Two small gear trains, one for each wheel of a toy beetle, share a middle part that also ties them to the belly. From the axle line in the middle plane: two 1.5 mm axles meet end to end here; 1.0 mm gear pins cross at 5.4 and 10.2 mm up a line leaning 13.5° back, and motor pinions sit at 15.0 mm. Gears run from 0.7 mm off the middle plane, the axle gears' hubs from 2.3 mm. A cover closes each side, with 1.7 mm screws 6 mm up that line and 7 mm to either side of it. Belly bosses for 1.7 mm screws stand 9.6 mm ahead and 12.6 mm behind, their tops 10.2 mm up, under plates at 11.5 mm. Slots on the belly's floor, 1.6 mm wide at the foot and 1.8 mm at the mouth, start 6.3 mm ahead and behind, and reach from 0.6 mm above to 3 mm below the axle. Between them the gear case hangs through an opening in the floor, 12.2 mm long and 16.8 mm wide, centred on the axle. A 30 N push on the back, 4 mm off centre, passes through. Yearly need: 120,000.

Axles turn in this part, so I mould it in acetal, which makes a good greased bearing without bushes.

The base is a plate 1.2 mm thick, which leaves 0.1 mm to the nearest gears. Round the axles a 3.6 mm boss stands out to 2.15 mm on each side. That gives each axle about 2 mm of bearing in a 1.6 mm bore and stays 0.15 mm off the gear hubs. The gear pins are a light push fit in 0.99 mm bores.

Two feet, 7 mm wide and 1.3 mm thick, fill the gap between bosses and plates. The front screw takes 30 × 12.6 / 22.2 = 17 N. At 2.2 mm from the plate's edge, that bends the foot to 19 MPa, before counting the small gussets below it.

The off-centre push also rolls the body. The plate therefore runs down as a keel into the belly's slots, with 0.2 to 0.3 mm at each side. The mould parts through the plate, and two side cores form the screw holes in the feet.

The part in CadQuery (millimetres):

```python
"""Gear frame. The middle plate of the gear case, about the axle: a foot at each end is screwed down, and its keel stands in the belly's slots."""

import math

import cadquery as cq

CLEAR_D = 2.0
DECK_Z = 18.5  # underside of the plates over the feet, from the ground; the axle is at AXLE_Z
AXLE_X = 12
WHEEL_D = 14
AXLE_Z = WHEEL_D / 2
AXLE_BORE = 1.6
MODULE = 0.3
PINION_TEETH, WHEEL_TEETH, OUTPUT_TEETH = 8, 24, 28
STEP, LAST_STEP = MODULE * (PINION_TEETH + WHEEL_TEETH) / 2, MODULE * (PINION_TEETH + OUTPUT_TEETH) / 2
SECOND_W, FIRST_W, MOTOR_W = LAST_STEP, LAST_STEP + STEP, LAST_STEP + 2 * STEP  # shafts, from the axle up the train
TRAIN_TILT = 13.5  # leans the motors back between the middle and rear hips
GEAR_PIN_D = 1.0
FRAME_T, FRAME_BOSS_D, FRAME_BOSS_Y, FRAME_WINDOW_D = 1.2, 3.6, 2.15, 5.6
CASE_AXLE_R = 5.7
CASE_R = 5.1
CASE_MOTOR_R = 4.1
EAR_U = 7
EAR_W = 6
FOOT_X, FRAME_FOOT_T, FRAME_FOOT_W, FOOT_ROOT_X, FOOT_GUSSET = (2.4, 24.6), 1.3, 7, (8.9, 20.3), 0.5
KEEL_X, KEEL_Z = (4.6, 22.4), 4.4  # the frame's plate reaches down into two slots on the belly's floor
STANDING = (True, True, False)


def case_plate(plane, thickness):
    """The gear case's outline in three rounds; X across the train, Y up it."""
    return (
        cq.Workplane(plane)
        .circle(CASE_AXLE_R)
        .extrude(thickness / 2, both=True)
        .pushPoints([(0, (FIRST_W + 1) / 2)])
        .slot2D(FIRST_W - 1 + 2 * CASE_R, 2 * CASE_R, 90)
        .extrude(thickness / 2, both=True)
        .pushPoints([(0, MOTOR_W)])
        .circle(CASE_MOTOR_R)
        .extrude(thickness / 2, both=True)
    )


tilt = math.radians(TRAIN_TILT)
train = cq.Plane(origin=(0, 0, 0), xDir=(math.cos(tilt), 0, -math.sin(tilt)), normal=(0, -1, 0))
foot_z = DECK_Z - FRAME_FOOT_T - AXLE_Z
(front, rear), roots, keel = ([x - AXLE_X for x in pair] for pair in (FOOT_X, FOOT_ROOT_X, KEEL_X))

frame = case_plate(train, FRAME_T).union(
    cq.Workplane("XY", origin=(sum(keel) / 2, 0, KEEL_Z - AXLE_Z))
    .box(keel[1] - keel[0], FRAME_T, DECK_Z - KEEL_Z, centered=STANDING)
)
for x0, x1 in ((front - 2.1, roots[0]), (roots[1], rear + 2.1)):
    frame = frame.union(
        cq.Workplane("XY", origin=((x0 + x1) / 2, 0, foot_z))
        .box(x1 - x0, FRAME_FOOT_W, FRAME_FOOT_T, centered=STANDING)
    )
for x0, x1 in ((keel[0], roots[0]), (roots[1], keel[1])):
    frame = frame.union(
        cq.Workplane("YZ", origin=(x0, 0, foot_z))
        .polyline([
            (-FRAME_T / 2 - FOOT_GUSSET, 0),
            (-FRAME_T / 2, -FOOT_GUSSET),
            (FRAME_T / 2, -FOOT_GUSSET),
            (FRAME_T / 2 + FOOT_GUSSET, 0),
        ])
        .close()
        .extrude(x1 - x0)
    )
frame = frame.cut(
    cq.Workplane("XY", origin=(0, 0, foot_z))
    .pushPoints([(front, 0), (rear, 0)])
    .circle(CLEAR_D / 2)
    .extrude(2 * FRAME_FOOT_T, both=True)
)
frame = frame.union(cq.Workplane(train).circle(FRAME_BOSS_D / 2).extrude(FRAME_BOSS_Y, both=True))
for points, d in (
    ([(0, 0)], AXLE_BORE),
    ([(0, SECOND_W), (0, FIRST_W)], GEAR_PIN_D - 0.01),
    ([(0, MOTOR_W)], FRAME_WINDOW_D),
    ([(-EAR_U, EAR_W), (EAR_U, EAR_W)], CLEAR_D),
):
    frame = frame.cut(
        cq.Workplane(train).pushPoints(points).circle(d / 2).extrude(FRAME_BOSS_Y, both=True)
    )

result = frame
```
